Four of these legs carry a 2.9 kg camera drone on wheels; we need 2,000 a year. A hard landing puts 36 N upward on each axle and 18 N sideways.

Datum: a point on the flat underside of the centre plate, midway between two M3 threads 28 mm apart. The plate ends 6 mm outside the line of threads, parallel to it. The leg runs outward in a vertical plane. At two corners the line of threads is turned 15° one way from square to that plane, at the other two 15° the other way.

The axle is an M4 screw, square to the plane, 115 mm out and 143.4 mm down; it clamps 12 mm of leg. A tyre runs beside the leg, its near face 8.2 mm from the mid-plane. Inboard, a rail hanger fills the space from 11 to 29 mm behind the datum and 11 mm to each side. The plate may be drilled there for more fixings. A 10 mm rail runs through the hanger at 45° to the leg's plane, its middle 12.4 mm below the plate, and crosses that plane 21 mm behind the datum; at that depth its grommet comes to 9 mm behind the datum. At two corners the battery lies under the leg, 30 to 56 mm below the plate, and within 6 mm of the leg's plane it reaches up to 48 mm out.

One part should serve all four corners, so the leg is symmetrical about its plane. Its flange has four 3.4 mm holes, and each corner uses two. At 2,000 a year it is moulded in PA6-GF30, parted in the middle plane, with a slide for the seat and holes.

The flange overhangs the plate, so the leg levers on the plate's edge, which in the leg's plane is 6.2 mm from the line of the M3 screws: 36 x 109 / 6.2 = 630 N between them. So two prongs pass the hanger, 23 mm apart, to bolts 26 mm from that edge. Two pegs locate them.

The leg bows out and down as two 2.8 mm bands, 11.6 mm wide, with webs between. This puts the material where bending needs it and keeps walls even for moulding. The bow passes over the battery with 2 mm to spare. The sideways force twists the root, so the first bay has 4 mm bands and a 3.5 mm wall closing it. Windows have rounded corners, up to 3 mm. A 12.4 mm boss, 12 mm wide, takes the axle.

The part in build123d (millimetres):

```python
"""Leg."""

import math
from build123d import *

LOW, HIGH = (Align.CENTER, Align.CENTER, Align.MIN), (Align.CENTER, Align.CENTER, Align.MAX)
DRAFT = 0.6  # on moulded walls
FREE = {2: 2.4, 2.2: 2.6, 2.5: 2.9, 3: 3.4, 4: 4.5}  # ISO 273 medium, in moulded, routed and laser-cut pieces
PEG = (1.8, 1.3)
BOTTOM_Z = 185.4
POST_Y = 14
LEGS = [(330, 315, -1), (30, 45, 1), (150, 135, -1), (210, 225, 1)]  # at each corner: the direction square to the line of threads, the leg's direction, the wheel's side
LEG_W, LEG_BAND, LEG_BOSS, LEG_FILLET = 12, 2.8, 12.4, 3
LEG_FLANGE = (16, 37, 4.2)  # length without the prongs, width, thickness
LEG_FORK, FORK_SCREWS, FORK_PEGS = (23.5, 23), (-20, 15), (-12, 15)  # reach and gap of two prongs that pass the hanger and are bolted
LEG_POCKET, LEG_POCKET_X = (11, 5, 9), 1  # cores the root from its seat, which leaves a box
ROOT_BAND, LEG_SPINE = 4, 3.5  # the bay next to the root has heavier bands, and a wall in the middle plane closes it
WHEEL_D = 84
AXLE_X = 115
AXLE_Z = WHEEL_D / 2 - BOTTOM_Z
LEG_BACK = [(LEG_FLANGE[0] / 2, -0.2), (78, -34), (106, -82), (AXLE_X + 4.5, AXLE_Z)]  # root, knee, shin, foot
LEG_BELLY = [(-7, -12.5), (68, -44), (98, -89), (AXLE_X - 3.5, AXLE_Z)]
LEG_WEBS = [(8.5, -6, 90, 4), (33, -10, 70, 3.6), (53, -21, 56, 3.6), (73, -39, 42, 3), (92, -63, 29, 2.4), (108, -101, 15, 2)]  # x, z, slope, thickness


def polar(radius, angle):
    return radius * math.cos(math.radians(angle)), radius * math.sin(math.radians(angle))


def turn(point, angle):
    c, s = polar(1, angle)
    return point[0] * c - point[1] * s, point[0] * s + point[1] * c


def lean(height):
    """How far a moulded wall leans in over its height."""
    return height * math.tan(math.radians(DRAFT))


LEG_HOLES = [turn((0, side * POST_Y), way * (LEGS[1][1] - LEGS[1][0])) for way in (1, -1) for side in (1, -1)]


def leg_cores():
    """What the mould's slide takes out from the seat: the root's pocket, the fork's gap and the screw holes."""
    deep = LEG_FLANGE[2] + 0.5
    with BuildPart() as cores:
        with BuildSketch():
            with Locations((LEG_POCKET_X, 0)):
                RectangleRounded(*LEG_POCKET[:2], 2)
        extrude(amount=-LEG_POCKET[2], taper=2)
        with BuildSketch():
            with Locations((-LEG_FLANGE[0] / 2, 0)):
                RectangleRounded(LEG_FORK[0], LEG_FORK[1], 3, align=(Align.MAX, Align.CENTER))
        extrude(amount=-deep, taper=2)
        with Locations(*LEG_HOLES):
            Cylinder(FREE[3] / 2, deep, align=HIGH)
        with Locations((FORK_SCREWS[0], 0)), GridLocations(0, 2 * FORK_SCREWS[1], 1, 2):
            Cylinder(FREE[2.5] / 2, deep, align=HIGH)
    return cores.part


def leg_bays(bow, band):
    """The rounded windows between the two bands and their webs, from the root to the foot."""
    with BuildSketch() as windows:
        add(bow)
        offset(amount=-band)
        for x, z, slope, web in LEG_WEBS:
            with Locations((x, z)):
                Rectangle(3 * LEG_W, web, rotation=slope, mode=Mode.SUBTRACT)
        with Locations((AXLE_X, AXLE_Z)):
            Rectangle(2 * LEG_BOSS, LEG_BOSS + 1, mode=Mode.SUBTRACT)
        Rectangle(2 * LEG_WEBS[0][0], LEG_FLANGE[1], mode=Mode.SUBTRACT)
    bays = []
    for bay in windows.faces().sort_by(Axis.X):
        ends = bay.edges().filter_by(GeomType.LINE).sort_by(SortBy.LENGTH)
        bays.append(bay.fillet_2d(min(LEG_FILLET, 0.43 * ends[0].length), ends.vertices()))
    return bays


with BuildSketch(Plane.XZ) as bow:
    with BuildLine():
        for root, *shin in (LEG_BACK, LEG_BELLY):
            TangentArc(shin[0], root, tangent=-(ThreePointArc(*shin) % 0))
        Polyline(LEG_BACK[0], (LEG_BELLY[0][0], LEG_BACK[0][1]), LEG_BELLY[0])
        Line(LEG_BACK[-1], LEG_BELLY[-1])
    make_face()
bays = leg_bays(bow.sketch_local, ROOT_BAND)[:1] + leg_bays(bow.sketch_local, LEG_BAND)[1:]
with BuildPart() as half:
    extrude(bow.sketch - [Plane.XZ * bay for bay in bays], amount=LEG_W / 2 - 0.2, dir=(0, -1, 0))
    draft([f for f in half.faces() if abs(f.normal_at().Y) < 0.5], Plane.XZ, DRAFT)
    with BuildSketch(Plane.XZ):
        add(bays[0])
        offset(amount=ROOT_BAND / 4)
    extrude(amount=LEG_SPINE / 2)
    with Locations(Plane.XZ), Locations((AXLE_X, AXLE_Z)):
        Cone(LEG_BOSS / 2, LEG_BOSS / 2 - lean(LEG_W / 2), LEG_W / 2, align=LOW)
    for out, more in ((0, lean(LEG_FLANGE[1] / 2)), (LEG_FLANGE[1] / 2, 0)):
        with BuildSketch(Plane.XZ.offset(out)):
            with Locations((LEG_FLANGE[0] / 2 + more, 0)):
                Rectangle(LEG_FORK[0] + LEG_FLANGE[0] / 2 + 2 * more, LEG_FLANGE[2] + more, align=Align.MAX)
    loft()
    chamfer(half.edges().filter_by(Axis.Z).group_by(Axis.Y)[0], 1.5)
with BuildPart() as leg:
    add(half.part)
    mirror(about=Plane.XZ)
    add(leg_cores(), mode=Mode.SUBTRACT)
    with Locations(Plane.XZ), Locations((AXLE_X, AXLE_Z)):
        Cylinder(FREE[4] / 2, LEG_W, mode=Mode.SUBTRACT)
    with Locations((FORK_PEGS[0], 0)), GridLocations(0, 2 * FORK_PEGS[1], 1, 2):
        Cone(PEG[0] / 2, PEG[0] / 2 - 0.15, PEG[1], align=LOW)

result = leg.part
```
